Twelve rollers make up the rim of a mecanum wheel, and this is the part of each that touches the floor.

- Wheel: 127 mm outside radius. The roller axes pass 109 mm from the wheel axis, at 45 degrees to it, 30 degrees apart. The rim must roll as a true circle, without a bump from one roller to the next.
- Core: an aluminium tube 103 mm long. It is 16 mm in diameter for 14 mm at each end, then widens over 16 mm to a 20 mm belly. The ends are knurled.
- Load: 2 kN on one roller, 3.4 kN at a floor joint, with 1.1 kN of thrust along it at peak torque.
- Concrete floors with joints, dust and wet patches.
- 4,800 a year; a small mould can be paid for.

The wheel's circle sets the profile. At mid-length the axis is 109 mm from the wheel's centre, which leaves a radius of 18 mm. At the ends, 51.5 mm along a 45 degree axis, it is 114.9 mm away and only about 12 mm is left. One arc from 24.7 mm through 36 mm and back to 24.7 mm gives a barrel that keeps the rim round.

Using the core's full 103 mm, each roller covers 18 degrees to either side. It needs 15, so the next roller is down before this one lifts.

The material is polyurethane of 95 Shore A: firm, because one roller at a time carries the wheel on a narrow contact, yet able to give at floor joints. It is 8 mm thick in the middle and just over 4 mm at the ends.

Moulding it straight onto the core avoids a separate bonding job on 4,800 pieces. The tread closes round the belly and into the knurls, so neither thrust nor torque rests on adhesion alone.

CAD program (FreeCAD, mm):

```python
"""Roller tread. The barrel's arc keeps the wheel's outline round."""

import FreeCAD as App
import Part
from FreeCAD import Vector

WHEEL_R = 127
ROLLER_CIRCLE_R = 109
TREAD_L, TREAD_END_D = 103, 24.7
TREAD_D = 2 * (WHEEL_R - ROLLER_CIRCLE_R)
CORE_L = TREAD_L
CORE_D = 20
CORE_END_D, CORE_END_L, CORE_TAPER_L = 16, 14, 16                   # slim ends leave the tread 4 mm thick there
CORE_NECK = CORE_L / 2 - CORE_END_L
CORE_BELLY = CORE_NECK - CORE_TAPER_L

bottom = Vector(TREAD_END_D / 2, 0, -TREAD_L / 2)
top = Vector(TREAD_END_D / 2, 0, TREAD_L / 2)
crown = Part.Arc(bottom, Vector(TREAD_D / 2, 0, 0), top).toShape()
half = [(CORE_END_D / 2, TREAD_L / 2), (CORE_END_D / 2, CORE_NECK), (CORE_D / 2, CORE_BELLY)]
core = [Vector(r, 0, z) for r, z in half] + [Vector(r, 0, -z) for r, z in half[::-1]]
outline = Part.makePolygon([top, *core, bottom])
profile = Part.Face(Part.Wire([crown] + outline.Edges))
tread = profile.revolve(Vector(0, 0, 0), Vector(0, 0, 1), 360)

result = tread
Part.show(result)
```
